Gloved staff press the keys of a centrifuge through this cover, read a display through it, and wipe it with 70% ethanol. It is glued to a flat panel 0.4 mm below the console's face, in an opening of 195 x 68 mm at that face. From the opening's centre, 13 mm key caps stand at (76.5, 17), (56, 17), (56, -1.5), (-81.5, 17), (-25, -18), (0, -18), (25, -18) and (-81.5, -21), and one of 20 mm at (76.5, -19). Caps rise 0.4 mm above the panel, with flat tops 1.8 mm smaller than their diameter, and travel 0.3 mm. The display, 77.4 x 11 mm, is centred at (-2.5, 7.5). A year's production takes 1,000.

Ethanol must find no gap round a key, so the cover is a single unbroken sheet, glued down right round its edge. Clear PET film resists the alcohol, shows the display without a separate window, and bends over the short 0.3 mm key travel.

The film is 0.28 mm thick and the adhesive tape under it 0.05 mm, so its flat face ends 0.07 mm below the console, and its edge is not exposed to a wiping cloth. At 193.2 x 66.2 mm it clears the opening by 0.9 mm a side at the face.

Over each cap a low pillow is embossed warm, 0.4 mm high to match the cap. It is 0.4 mm wider than the cap at its foot and 1.6 mm narrower at its top, so the cap's flat top fits inside with 0.1 mm all round. A gloved finger can feel the raised edge. The sloping sides let the film lift off the tool.

CAD program (build123d, mm):

```python
"""Key foil. One unbroken sheet over keys and display."""

from build123d import *

KEYPAD_SIZE = (195, 68)
FOIL_T = 0.28
PILLOW = 0.4
FOIL = (KEYPAD_SIZE[0] - 1.8, KEYPAD_SIZE[1] - 1.8, 1.6)
KEY_D = 13
START_D = 20
BLUE_KEYS = [(-81.5, 17), (-25, -18), (0, -18), (25, -18)]
PALE_KEYS = [(76.5, 17), (56, 17), (56, -1.5)]
STANDBY_KEY, START_KEY = (-81.5, -21), (76.5, -19)
KEYS = [START_KEY, *PALE_KEYS, *BLUE_KEYS, STANDBY_KEY]
UP = (Align.CENTER, Align.CENTER, Align.MIN)


def embossed(size, thick):
    """A slab below z = 0 with a pillow at each key."""
    with BuildPart() as slab:
        with BuildSketch():
            RectangleRounded(*size)
        extrude(amount=-thick)
        for place in KEYS:
            r = (START_D if place == START_KEY else KEY_D) / 2
            with Locations(place):
                Cone(r + 0.2, r - 0.8, PILLOW, align=UP)
    return slab.part


with BuildPart() as foil:
    with Locations((0, 0, FOIL_T)):
        add(embossed(FOIL, FOIL_T))
    add(embossed(FOIL, FOIL_T), mode=Mode.SUBTRACT)

result = foil.part
```
